Three geared drives on a sea-going craft each have a motor above a gear housing. A piece around the motor's base must link it to the supports that rise from the housing.

- Motor base: four arms at 90°, their tips on a 45 mm radius. Each tip is 8 wide and 10 high, with an M3 thread pointing inward at mid-height, 6.5 deep.
- Supports: four, midway between the arms on a 51 mm radius, each taking an M3 screw from above. Their tops are level with the underside of the arm tips.
- In the worst drive the whole gear unit hangs from this piece. It sees 4 N m about the axis, and 100 N sideways 135 mm below its middle.
- Spray and sun.

Quantity: three a year.

A plain ring suits both sets of screws. It is 10 mm high like the arm tips, 100 across, and bored 90.3 so that it slips over the tips; a lead-in helps it on.

Radial M3 × 10 screws pass through 3.6 mm holes into the arms. Each head sits on a flat cut 49 mm from the axis, which leaves 6 mm of screw in the thread. For the supports, four small lobes carry 3.4 mm holes at 51 mm, since the ring itself ends at 50.

The sideways push is the worst case: 100 × 135 / 90 = 150 N on each of two opposite screws. On 3 × 3.85 mm of plastic that is 13 MPa, which PETG takes. Bending is harder on the ring: the same 150 N acts midway between two supports 72 mm apart, where the flat and the hole leave a section modulus of 61 mm³. With free ends that would be 150 × 72 / 4 = 2700 N mm and 44 MPa, close to the 45 to 50 MPa at which PETG yields. The supports' screws hold the ends and about halve it, to 22 MPa, which PETG takes as long as they are kept tight. The 4 N m adds 22 N a screw. Printed flat, the ring has its layers running round it unbroken and needs no support.

The model, in CadQuery:

```python
"""Motor ring."""

import cadquery as cq

M3_HOLE = 3.4
M3_LYING = 3.6
SLIP = 0.3
LEAD_IN = 0.5
ARM_TIP = 45
ARM_SCREW_Z = -16
ARM_TOP = -11
ARM_BOTTOM = -21
RING, RING_SEAT, RING_SCREW, RING_THICK = 100, 49, 51, ARM_TOP - ARM_BOTTOM


def bore(plane):
    """A lying screw hole across the whole ring."""
    return (
        cq.Workplane(plane, origin=(0, 0, ARM_SCREW_Z - ARM_BOTTOM))
        .circle(M3_LYING / 2)
        .extrude(RING_SCREW + 1, both=True)
    )


seats = cq.Workplane("XY").rect(2 * RING_SEAT, 2 * RING_SEAT).extrude(RING_THICK)

result = (
    cq.Workplane("XY")
    .circle(RING / 2)
    .extrude(RING_THICK)
    .polarArray(RING_SCREW, 45, 360, 4)
    .circle(5.5)
    .extrude(RING_THICK)
    .intersect(seats)
    .faces(">Z")
    .workplane(origin=(0, 0, 0))
    .hole(2 * ARM_TIP + SLIP)
    .faces(">Z")
    .edges(cq.selectors.RadiusNthSelector(1))
    .chamfer(LEAD_IN)
    .faces(">Z")
    .workplane(origin=(0, 0, 0))
    .polarArray(RING_SCREW, 45, 360, 4)
    .hole(M3_HOLE)
    .cut(bore("YZ"))
    .cut(bore("XZ"))
)
```
